Two draw latches hold down the canopy of a drone. Please design the bracket that carries one of them; 200 are needed a year.

Datum: the underside of the floor plate, midway between its two 4.5 mm holes, which are 30 mm apart. The plate is 2.5 mm thick and ends 23 mm outward of the holes. The canopy's outer face passes 23 mm outward and 4.5 mm up, and leans inward by 3° as it rises. Measure from that point up the wall.

The latch needs a flat seat 8 mm outside the wall and parallel to it. Its two 4.3 mm holes lie on the centre line at 15 and 40 mm. A stop block on the canopy, 8 mm thick and 26 mm wide, must come to rest on the bracket at 67.5 mm.

The latch can pull 750 N up the wall, 6 mm outside its seat. The place is wet and outdoors.

An angle under the plate does this: the pull then presses its foot up against the plate's edge, and the screws only keep it from tilting. I cut it from 4 mm 5052-H32 and bend it by 93° to follow the wall. The inside radius is only 4 mm, and 6061-T6 would be likely to crack there.

The pull acts about 14 mm outside the plate's edge, so the foot sees 750 x 0.014 = 10.5 N m. At 46 mm wide it has 123 mm³, which gives 86 MPa against a yield of about 190.

The leg's outer face is the latch's seat, and its inner face clears the canopy by 4 mm. Its straight part is 68 mm long and ends at 67.5 mm, where its edge stops the block. It narrows to 30 mm beside the latch and to 18 mm at the top. All four holes are tapped M4 through the sheet, after bending and in a jig, so no loose nuts are needed.

The part in FreeCAD (millimetres):

```python
"""Latch bracket. The brief's datum lies at (0, 294, 4); y runs outward and z up."""

import math
import FreeCAD as App
import Part
from FreeCAD import Vector

Z = Vector(0, 0, 1)
SIDES = (1, -1)


def sin(degrees):
    return math.sin(math.radians(degrees))


def cos(degrees):
    return math.cos(math.radians(degrees))


def tan(degrees):
    return math.tan(math.radians(degrees))


ARM_Z = 683
ROOT_H = 72
PLATE_T = 2.5
FLOOR_Z = ARM_Z - ROOT_H / 2
BELLY_Z = FLOOR_Z - PLATE_T
CANOPY_END = 317
WALL_Z = FLOOR_Z + 2
CANOPY_DRAFT = 3
LATCH_UP = 51
LATCH_OFF = 8
BRACKET_T = 4
BRACKET_R = 4
LATCH_HOLES = (-11, -36)
LATCH_LEG = 68
BRACKET_W, BRACKET_FOOT, BRACKET_SCREW_Y, BRACKET_PITCH = 46, 284, 294, 30


def flange_section(t, radius, start, root, angle, leg):
    """In the yz plane: a floor from y = start to root, a bend upward, and a straight leg."""
    centre = Vector(0, root, radius + t)
    out, up = Vector(0, sin(angle), -cos(angle)), Vector(0, cos(angle), sin(angle))
    mid = Vector(0, sin(angle / 2), -cos(angle / 2))
    outer, inner = ([centre + v * r for v in (Z * -1, mid, out)] for r in (radius + t, radius))
    floor = Part.makePolygon([inner[0], Vector(0, start, t), Vector(0, start, 0), outer[0]])
    end = Part.makePolygon([outer[2], outer[2] + up * leg, inner[2] + up * leg, inner[2]])
    return Part.Face(Part.Wire([*floor.Edges, Part.Arc(*outer).toShape(), *end.Edges, Part.Arc(*inner[::-1]).toShape()]))


def bracket_root(off):
    """Where the foot of a bracket ends, if its leg's outer face stands `off` the canopy's wall."""
    reach = BRACKET_R + BRACKET_T
    centre_z = BELLY_Z - BRACKET_T + reach
    return CANOPY_END - (centre_z - WALL_Z) * tan(CANOPY_DRAFT) + (off - reach) / cos(CANOPY_DRAFT)


LATCH_BEND = (bracket_root(LATCH_OFF), 90 + CANOPY_DRAFT)
WALL_OUT = Vector(0, cos(CANOPY_DRAFT), sin(CANOPY_DRAFT))
WALL_UP = Vector(0, -sin(CANOPY_DRAFT), cos(CANOPY_DRAFT))
LATCH_WALL = Vector(0, CANOPY_END, WALL_Z + BRACKET_T - BELLY_Z) + WALL_OUT * LATCH_OFF  # the leg's face, in the bracket's coordinates

section = flange_section(BRACKET_T, BRACKET_R, BRACKET_FOOT, *LATCH_BEND, LATCH_LEG)
section.translate(Vector(-BRACKET_W / 2, 0, 0))
bracket = section.extrude(Vector(BRACKET_W, 0, 0))

cutters = []
waist = [(2, 25), (8, 15), (56, 15), (64, 9), (70, 9), (70, 25)]
for s in SIDES:
    points = [LATCH_WALL + WALL_UP * up + Vector(s * x, 0, 0) for up, x in waist]
    profile = Part.Face(Part.makePolygon(points + points[:1]))
    cutters.append(profile.extrude(WALL_OUT * (-BRACKET_T - 1)))
for s in SIDES:
    cutters.append(Part.makeCylinder(4 / 2, BRACKET_T, Vector(s * BRACKET_PITCH / 2, BRACKET_SCREW_Y, 0), Z))
for x in LATCH_HOLES:
    cutters.append(Part.makeCylinder(4 / 2, BRACKET_T, LATCH_WALL + WALL_UP * (LATCH_UP + x), WALL_OUT * -1))
for cutter in cutters:
    bracket = bracket.cut(cutter)

result = bracket.removeSplitter()
Part.show(result)
```
